The middle of a servo motor's body holds the wound stator and sheds its heat, about 110 W at top speed. Measure from its front end, z = 0, rearward negative, y up.

- Length between the two end pieces: 83.5 mm. Their spigots, 73 in front and 74 behind, go in 5.5 and carry O-rings.
- Stator: steel, 74.1 across, 32.2 long, front face at z = -32, put in from the rear. It must hold 6 Nm with the body 70 K warm.
- Two 3 x 4 pins at the +x side, z = -40.1 and -56.1, reach in to radius 36.25 to key it.
- Casting resin round the winding ends at z = -77.6 and must not slide out.
- Four M4 bolts run through at x ±36, y ±22.2. Dowels 2.5 x 8 sit 5 deep at (38.3, 12.5) in front and (-38.3, 12.5) behind.
- Outline within the 82 mm square flange; M6 heads with 11 mm washers at ±33.6, ±33.6 stay reachable.
- Rating plate 56 x 26 on the +x side.
- 20,000 a year; longer ones will follow.

Nothing outside has to change along the length, and longer motors are coming, so this is a sawn length of 6063-T6 extrusion. It conducts heat well and needs no draft.

V-shaped recesses at the corners leave a radius of 6 mm round each mounting screw, enough for the 11 mm washer. About 3 mm of wall remains between recess and bore. The tie bolts run in 4.5 mm channels of the profile itself, so nobody drills 83 mm deep. Four more channels lie at top and bottom.

The bore is 74 mm for a shrink fit of 0.1 mm and steps to 73 mm at z = -32, where the stator stops. Aluminium outgrows steel by about 0.06 mm at 70 K, which leaves 0.04 mm. The two pin holes are reamed to 2.98 mm, so the pins stay tight when the housing is heated for assembly. A groove 2 mm wide and 0.6 mm deep keys the resin. The raised side band, 32.6 mm high, takes the rating plate, which also covers the pin holes.

CAD program (CadQuery, mm):

```python
"""Housing, with its front end at z = 0.

The stations stack_at, stack_mid, stack_end, key_at and key_pins_at are measured from the flange's mounting face, 8 mm further forward.
"""

import math
import cadquery as cq

flange_side = 82
flange_t = 8
half = flange_side / 2
crown_half = 16
shoulder, side_shoulder = (26, 40), (40, 27)  # where the top and the side meet a corner recess
recess_root = (28.5, 28)  # the recess leaves R6 round the mounting hole, for an ISO 4762 M6 head on an ISO 7092 washer
band_half = 16.3
band_step = (1.5, 0.8)  # wide, deep: the band stands proud of the strips beside it
tie = (36, 22.2)
tie_hole = 4.5
housing_len = 83.5
stator_d = 74
front_bore = 73
front_dowel, rear_dowel = (38.3, 12.5), (-38.3, 12.5)  # clock flange and shield on the housing
dowel_d = 2.5
dowel_in = 5
sheet_t = 0.35  # thin sheet for 500 Hz at top speed
sheets = 92
stack_len = sheets * sheet_t
stack_at = -40
stack_end = stack_at - stack_len
stack_mid = stack_at - stack_len / 2
key_pin_r = 36.25
key_pin_hole = 2.98  # H7; it still grips the m6 pin when the housing is warmed for the stator
key_pins_at = (stack_mid + 8, stack_mid - 8)
key_at, key_w, key_depth = stack_end - 4, 2, 0.6  # ring groove in the housing, which the resin fills


def slope(degrees):
    return math.tan(math.radians(degrees))


def four(x, y):
    return [(x, y), (-x, y), (-x, -y), (x, -y)]


def outline(corners):
    """A sketch through corners (x, y, radius)."""
    points = [c[:2] for c in corners]
    sketch = cq.Sketch().polygon([*points, points[0]])
    for radius in sorted({c[2] for c in corners}):
        wanted = [cq.Vector(*c[:2]) for c in corners if c[2] == radius]
        sketch = (
            sketch.vertices()
            .filter(lambda v: any((v.Center() - w).Length < 1e-5 for w in wanted))
            .fillet(radius)
            .reset()
        )
    return sketch


def symmetric(quarter):
    """The corners of a whole outline from those of its first quadrant, which run from +x to +y."""
    upper = [*quarter, *[(-x, *rest) for x, *rest in reversed(quarter)]]
    return [*upper, *[(x, -y, *rest) for x, y, *rest in reversed(upper)]]


def turned(corners):
    """A solid of revolution about z through corners (r, z)."""
    return cq.Workplane("XZ").polyline(corners).close().revolve(360, (0, 0), (0, 1))


def drilled(d, depth, thread, thread_depth):
    """The room of a blind hole from z = 0 downward with its 140 degree point; a thread or a reamed length at its own diameter."""
    mouth = [(thread / 2, 0), (thread / 2, -thread_depth), (d / 2, -thread_depth)]
    return turned([(0, 0), *mouth, (d / 2, -depth), (0, -depth - d / 2 * slope(20))])


def housing_corners():
    wide, deep = band_step
    return symmetric([(half, band_half, 1.2), (half - deep, band_half + wide, 1.2), (*side_shoulder, 1),
                      (*recess_root, 1), (*shoulder, 1), (crown_half, half, 60)])


def housing_channels():
    """The profile's screw channels; the tie bolts use the four at the sides."""
    return [*four(*tie), *four(*tie[::-1])]


def housing_bore():
    """(r, z) from the rear end to the front end, which is at z = 0."""
    rear, front, step = stator_d / 2, front_bore / 2, stack_at + flange_t
    return [(rear + 0.4, -housing_len), (rear, 1 - housing_len), (rear, step), (front, step), (front, -1), (front + 0.4, 0)]


profile = outline(housing_corners()).push(housing_channels()).circle(tie_hole / 2, mode="s").reset()
key_groove = (
    cq.Workplane("XY", origin=(0, 0, key_at + flange_t))
    .circle(stator_d / 2 + key_depth)
    .extrude(-key_w)
)
dowel_hole = drilled(dowel_d - 0.2, dowel_in + 1.5, dowel_d, dowel_in + 0.5)  # reamed H7
key_pin_holes = (
    cq.Workplane("YZ", origin=(half, 0, 0))
    .pushPoints([(0, station + flange_t) for station in key_pins_at])
    .circle(key_pin_hole / 2)
    .extrude(-(half - key_pin_r))  # reamed H7; the rating plate covers them
)

housing = (
    cq.Workplane("XY")
    .placeSketch(profile)
    .extrude(-housing_len)
    .cut(turned([(0, -housing_len), *housing_bore(), (0, 0)]))
    .cut(key_groove)
    .cut(dowel_hole.translate((*front_dowel, 0)))
    .cut(dowel_hole.rotate((0, 0, 0), (0, 1, 0), 180).translate((*rear_dowel, -housing_len)))
    .cut(key_pin_holes)
)

result = housing
```
